This little spindle carries one intermediate gear of an actuator between two bronze bushes. Along its axis, measured from the burner face, the bushes occupy z -0.5 to 3.5 and z 28 to 32. Each has a 3 mm bore and an 8 mm flange on the side facing the gear.

The gear has a 3 mm ground bore and must sit, without slipping endways, from z 13.75 to 27.75. It is pressed on from the rear. Spindle and gear together should be shut in between the flanges with a little end play.

With the motor stalled, the gear is pushed sideways by 65 N at z 16 and 16 N at z 25.5. The bushes are oil-filled and must last 100,000 strokes of the actuator without service. One per unit, 30,000 a year.

A collar is needed as a stop for the gear, and it can also be the front thrust face. I make it 5 mm across, from z 3.75 to 13.75, which leaves 0.25 mm to the front bush. Such a long collar is beyond cold heading: it would take 10 x (5 / 3)² = 27.8 mm of 3 mm wire, over nine diameters, and two blows upset about four and a half. So the spindle is turned from 5 mm bar on a sliding-head automatic, which costs about 2 g of chips apiece.

The steel is 16MnCr5, case-hardened so that the journals resist wear in the bushes, then ground centreless. The journals are 2.97 mm for 0.03 mm of play. The gear's seat is 3.015 mm, a light press in a 3 mm bore.

Bending is worst at z 16: the front bush carries 34.5 N, and 34.5 x 14.5 / 2.7 = 185 MPa, without counting the gear's stiffness. The 32 mm length stops 0.25 mm inside the outer end of each bush.

The part in CadQuery (millimetres):

```python
"""Small arbor."""

import cadquery as cq

SHEET = 2.5
SEAT_Z = 2
PLATE_Z = SEAT_Z - SHEET
DECK_Z = 29.5
DECK_TOP = DECK_Z + SHEET
SMALL_BUSH = (3, 6, 8, SHEET)
FLANGE = 1.5
LEAD_IN = 0.3
JOURNAL_PLAY = 0.03
END_PLAY = 0.25
HUB_Z, HUB_TOP = SEAT_Z + FLANGE + END_PLAY, DECK_Z - FLANGE - END_PLAY
AXLE_L = 32
SECOND_Z = 13.75
GEAR_TIGHT = 0.015
AXLE_Z = (PLATE_Z + DECK_TOP - AXLE_L) / 2
SMALL_ARBOR = (SMALL_BUSH[0], 5, (HUB_Z, SECOND_Z), (SECOND_Z, HUB_TOP))


def disc(diameter, start, end):
    return cq.Workplane("XY", origin=(0, 0, start)).circle(diameter / 2).extrude(end - start)


def arbor(size, collar, collar_z, seat_z):
    """The gear is pressed up to the collar; both are shut in between the bushes."""
    return (
        disc(size - JOURNAL_PLAY, AXLE_Z, AXLE_Z + AXLE_L)
        .edges("%CIRCLE")
        .chamfer(LEAD_IN)
        .union(disc(size + GEAR_TIGHT, *seat_z))
        .union(disc(collar, *collar_z))
    )


result = arbor(*SMALL_ARBOR)
```
